The motor unit of a small exhibit robot is built on a slotted profile and stands on a round post. This part joins the two.

Datum: the point where the post's vertical axis meets the profile's underside.
- Profile: 50 mm wide, reaching 113 mm forward and 46 mm back, pitched 9° nose up. Slots for M4 nuts run along it at 12.5 mm each side of the centre.
- Post: 30 mm outside, top 26.5 mm below the datum. A 6.6 mm cross hole lies 43 mm below that top, in the profile's vertical plane.
- A side cover overlaps the left flank of this part, seen facing forward. It needs two M4 threads there, 33 mm ahead and 38 mm behind the datum, 6 mm below the profile.
- Weight carried: about 11 N, centred within 30 mm of the post.
- Removable with hand tools. Five are made yearly.

A sloping seat on a vertical socket is awkward to machine but costs nothing extra in print, so at five a year it is PA12 from the powder bed.

The upper part is a wedge, 88 mm long and as wide as the profile. Its underside is level while its top follows the 9° pitch. Four M4 screws at 34 mm ahead and 39 mm behind hold the profile, spaced wide against rocking. Their heads sit in 8 mm counterbores that leave 8.6 mm of grip everywhere, so one screw length serves in spite of the slope.

The socket is 48 mm outside with a 30.4 mm bore, 76 mm deep: 2.5 post diameters, so the play of 0.4 mm gives little tilt. The post's top bears on the bore's end and carries the weight. The M6 cross bolt only stops turning and lifting. Its ends get 14 mm spot faces, 45 mm apart, so that washers lie flat on the round socket. Two holes for M4 heat-set inserts in the flank take the cover.

The model, in OpenSCAD:

```openscad
/* Saddle. The origin is the datum, but the part is drawn square to the profile: its underside is z = 0, x points to the rear, and the post leans 9 degrees.

UNIT_Z and the heights of post, socket and wedge underside count from the foot of the stand. */

$fn = 96;

EPS = 0.01;
SIDES = [1, -1];
PRINT_GAP = 0.2;
EDGE = 1;
POST_D = 30;
POST_TOP = 198;
POST_BOLT_Z = 155;
CELL = 25;
UNIT_Z = 224.5;
UNIT_TILT = 9;
SADDLE_FROM = -43;
SADDLE_TO = 45;
SADDLE_UNDER = 203;
SADDLE_GRIP = 8.6;
SADDLE_SCREWS = [-34, 39];
TAB_SCREWS = [-33, 38];
TAB_Z = -6;
SOCKET_D = 48;
SOCKET_FROM = 122;
SOCKET_SPOT = 22.5;
SPOT_D = 14;
SADDLE_SINK_D = 8;
CLEAR_4 = 4.5;
CLEAR_6 = 6.6;
INSERT_4 = 6;
INSERT_ROOM = 2;

// For a heat-set insert, down from z = 0.
module insert_hole(d, length) {
    depth = length + INSERT_ROOM;
    translate([0, 0, -depth])
        cylinder(d = d + 1, h = depth + EPS);
}

// The post's frame, seen from the unit.
module on_post() {
    rotate([0, -UNIT_TILT, 0])
        translate([0, 0, -UNIT_Z])
            children();
}

// Height of the sloping underside at x.
function under(x) = x * tan(UNIT_TILT) + (SADDLE_UNDER - UNIT_Z) / cos(UNIT_TILT);

module wedge() {
    rotate([90, 0, 0])
        linear_extrude(2 * CELL, center = true)
            polygon([
                [SADDLE_FROM, under(SADDLE_FROM)],
                [SADDLE_TO, under(SADDLE_TO)],
                [SADDLE_TO, 0],
                [SADDLE_FROM, 0]
            ]);
}

// Blind socket for the post, its mouth chamfered inside and out.
module socket() {
    outer = SOCKET_D / 2;
    bore = POST_D / 2 + PRINT_GAP;
    rotate_extrude()
        polygon([
            [0, POST_TOP],
            [bore, POST_TOP],
            [bore, SOCKET_FROM + EDGE],
            [bore + EDGE, SOCKET_FROM],
            [outer - EDGE, SOCKET_FROM],
            [outer, SOCKET_FROM + EDGE],
            [outer, SADDLE_UNDER + EPS],
            [0, SADDLE_UNDER + EPS]
        ]);
}

module post_bolt() {
    translate([0, 0, POST_BOLT_Z]) {
        rotate([0, 90, 0])
            cylinder(d = CLEAR_6, h = 2 * (SOCKET_SPOT + EPS), center = true);
        for (side = SIDES)
            translate([side * SOCKET_SPOT, 0, 0])
                rotate([0, side * 90, 0])
                    cylinder(d = SPOT_D, h = SOCKET_D / 2);
    }
}

module saddle_screw() {
    translate([0, 0, -SADDLE_GRIP - EPS])
        cylinder(d = CLEAR_4, h = SADDLE_GRIP + 2 * EPS);
    translate([0, 0, -SADDLE_GRIP - CELL])
        cylinder(d = SADDLE_SINK_D, h = CELL);
}

module saddle() {
    difference() {
        union() {
            wedge();
            on_post() socket();
        }
        on_post() post_bolt();
        for (x = SADDLE_SCREWS, side = SIDES)
            translate([x, side * CELL / 2, 0])
                saddle_screw();
        for (x = TAB_SCREWS)
            translate([x, -CELL, TAB_Z])
                rotate([90, 0, 0])
                    insert_hole(4, INSERT_4);
    }
}

saddle();
```
